We need a seat for a rail and a gear rack on top of a welded arm tube. Heights are from the rail's underside, y from the arm's middle, x from the rail's outer end.

The tube's top is 12 mm below and spans y 108 to 188. The rail is 23 mm wide, centred on y 160 and 2,260 long, with M6 screws every 60 mm from x 20. The rack is 24 x 24 mm, from x 274 to 2,285; its underside lies 2 mm below the rail's, its tooth tips at y 108, and its sixteen M6 screws at y 123, every 125.7 mm from x 337.

A loaded trolley pushes the rail outward, toward +y, with up to 4.2 kN. The drive pushes along the rack with up to 2.1 kN. The guide blocks clear the rail's underside by 5.6 mm. Rail and rack must be straight and parallel over the whole length. 100 a year.

A welded tube is never straight enough for a rail, so the pad goes on as rough bar and is milled afterwards. It is 70 x 15 mm S355 flat bar, sawn to 2,300 mm, which covers rail and rack with a few millimetres over at each end. After welding and stress relief, the seats are cut in one setting, which makes them parallel.

The rail's seat comes down 3 mm to a 12 mm thickness. The bar keeps its full height beyond y 171.5, and that shoulder takes the outward push: 4.2 kN over two 84 mm blocks and 3 mm of height is about 8 MPa. At 3 mm it stays under the guide blocks.

The rack's seat is 2 mm lower still, and the step at y 132 gives the rack a straight edge to lie against. All holes are tapped M6 through the pad, with room for about one and a half diameters of thread.

The part in CadQuery (millimetres):

```python
"""Far reach pad.

The origin is on the tube's top, at the bar's outer end and the middle of its width:
x -10, y 143 and 12 mm below the rail's underside, as the brief measures.
The brief's x 0 and height 0 are REACH_RAIL_X and REACH_RAIL_Z here.
"""

import math
import cadquery as cq

MILLED = 3  # taken off pads and flanges, once their frame is welded and stress-relieved


def row(first, step, count):
    return [first + step * k for k in range(count)]


SEAT_DEPTH = 2
GUIDES = {25: (23, 22, 60, 6, 48, 40, 84)}
TUBE_W = 80
TUBE_Y = 148
REACH_PAD_W, REACH_PAD_T, REACH_PAD_X = 70, 15 - MILLED, (-2770, -470)  # with shoulders for rail and rack
TUBE_INSIDE = TUBE_Y - TUBE_W / 2
REACH_RAIL_Y = 160
REACH_RAIL_X = -2760
REACH_RAIL_HOLES = row(20, GUIDES[25][2], 38)
WRIST_X = -1380
REACH_MODULE = 2
REACH_TEETH = 30
RACK = 24
RACK_PITCH = math.pi * REACH_MODULE
REACH_PINION = (160, TUBE_INSIDE + REACH_MODULE - REACH_MODULE * REACH_TEETH / 2)
RACK_X = WRIST_X + REACH_PINION[0] - 201.5 * RACK_PITCH
RACK_HOLES, RACK_HOLE_Y = row(10 * RACK_PITCH, 20 * RACK_PITCH, 16), 15


def reach_pad():
    """The rail lies against the bar's full height, and on the far side the rack against the rail's seat."""
    x, y = REACH_PAD_X[0], TUBE_INSIDE + REACH_PAD_W / 2
    rail_edge = REACH_RAIL_Y + GUIDES[25][0] / 2 - y
    rack_edge = TUBE_INSIDE + RACK - y
    rail_screws = [(REACH_RAIL_X + u - x, REACH_RAIL_Y - y) for u in REACH_RAIL_HOLES]
    rack_screws = [(RACK_X + u - x, TUBE_INSIDE + RACK_HOLE_Y - y) for u in RACK_HOLES]
    profile = [
        (-REACH_PAD_W / 2, 0),
        (REACH_PAD_W / 2, 0),
        (REACH_PAD_W / 2, REACH_PAD_T + MILLED),
        (rail_edge, REACH_PAD_T + MILLED),
        (rail_edge, REACH_PAD_T),
        (rack_edge, REACH_PAD_T),
        (rack_edge, REACH_PAD_T - SEAT_DEPTH),
        (-REACH_PAD_W / 2, REACH_PAD_T - SEAT_DEPTH),
    ]
    return (
        cq.Workplane("YZ")
        .polyline(profile)
        .close()
        .extrude(REACH_PAD_X[1] - x)
        .copyWorkplane(cq.Workplane("XY", origin=(0, 0, REACH_PAD_T)))
        .pushPoints(rail_screws + rack_screws)
        .hole(6)
    )


result = reach_pad()
```
